A fan behind an 85 mm opening in a steel wall is guarded by six concentric wire rings, and two of these legs, turned half a turn from each other, carry the rings and fix them to the fan's screws. From the fan's axis and the wall's outer face, the rings have mean diameters of 17 to 87 in steps of 14, are of 1.6 mm wire, and have their middles 3.6 mm off the wall; the four screws stand on an 82.5 mm square, each leg taking two neighbouring ones, and have 4.8 mm threads and countersunk heads 6.6 across. The leg sees the screws' clamping and the push of a hand, indoors, and must join every ring at two places; the yearly need is 20,000.

One length of 1.6 mm steel wire does it all: eye, arm, apex, arm, eye. It is bent in one machine, welded to the rings at the crossings and chromed with them.

The arms run at right angles toward the two screws and meet in a rounded apex near the axis, so each crosses all six rings. Their middle lies 5.2 off the wall: 3.6 plus one wire, so they rest on the rings for resistance welding. They stay at that level out to 45 mm, past the largest ring's outside at 44.3. Then they crank down at 45° and lie on the wall, beyond the opening's edge at 42.5.

The eyes are 5.0 inside: the 4.8 thread passes, the 6.6 head seats. They wrap 295°, clockwise seen from outside, so that tightening the screw draws the eye closed instead of opening it.

CAD program (CadQuery, mm):

```python
"""Guard leg."""

import math
import cadquery as cq

FAN_PITCH = 82.5
GUARD_WIRE = 1.6
GUARD_RING_LEVEL = 3.6
GUARD_APEX_R, GUARD_BEND_R, GUARD_EYE_R = 6, 2.4, 3.3
GUARD_CRANK_AT, GUARD_CRANK_ANGLE, GUARD_EYE_ANGLE = 45, 45, 295
SIDES = (-1, 1)


def guard_arm_path(angle):
    """Half a leg, at an angle to x: over the rings, down the crank and clockwise round the screw."""
    top, low = GUARD_RING_LEVEL + GUARD_WIRE, GUARD_WIRE / 2
    crank = math.radians(GUARD_CRANK_ANGLE)
    knee = GUARD_CRANK_AT + GUARD_BEND_R * math.tan(crank / 2)
    foot = knee + (top - low) / math.tan(crank) + GUARD_BEND_R * math.tan(crank / 2)
    run, drop = GUARD_BEND_R * math.sin(crank), GUARD_BEND_R * (1 - math.cos(crank))
    neck = math.acos(GUARD_BEND_R / (GUARD_BEND_R + GUARD_EYE_R))
    screw = FAN_PITCH / math.sqrt(2)
    neck_at = screw - (GUARD_BEND_R + GUARD_EYE_R) * math.sin(neck)

    arm = (
        cq.Workplane("XZ")
        .moveTo(GUARD_APEX_R, top)
        .lineTo(GUARD_CRANK_AT, top)
        .tangentArcPoint((GUARD_CRANK_AT + run, top - drop), relative=False)
        .lineTo(foot - run, low + drop)
        .tangentArcPoint((foot, low), relative=False)
        .lineTo(neck_at, low)
        .wire()
    )

    def on_turn(a):
        return (neck_at + GUARD_BEND_R * math.sin(a), GUARD_BEND_R * (1 - math.cos(a)))

    def on_eye(a):
        return (screw + GUARD_EYE_R * math.cos(a), GUARD_EYE_R * math.sin(a))

    start, sweep = math.pi / 2 + neck, math.radians(GUARD_EYE_ANGLE)
    eye = (
        cq.Workplane("XY", origin=(0, 0, low))
        .moveTo(neck_at, 0)
        .threePointArc(on_turn(neck / 2), on_turn(neck))
        .threePointArc(on_eye(start - sweep / 2), on_eye(start - sweep))
        .wire()
    )
    edges = arm.val().Edges() + eye.val().Edges()
    return [edge.rotate(cq.Vector(0, 0, 0), cq.Vector(0, 0, 1), angle) for edge in edges]


def guard_leg_path():
    """The middle of a leg's wire, from eye to eye."""
    top = GUARD_RING_LEVEL + GUARD_WIRE
    root = GUARD_APEX_R / math.sqrt(2)
    edges = [
        cq.Edge.makeThreePointArc(
            cq.Vector(root, -root, top),
            cq.Vector(GUARD_APEX_R * (math.sqrt(2) - 1), 0, top),
            cq.Vector(root, root, top),
        )
    ]
    for side in SIDES:
        edges += guard_arm_path(side * 45)
    return cq.Wire.assembleEdges(edges)


path = guard_leg_path()
leg = (
    cq.Workplane(cq.Plane(origin=path.startPoint(), normal=path.tangentAt(0)))
    .circle(GUARD_WIRE / 2)
    .sweep(path)
)

result = leg
```
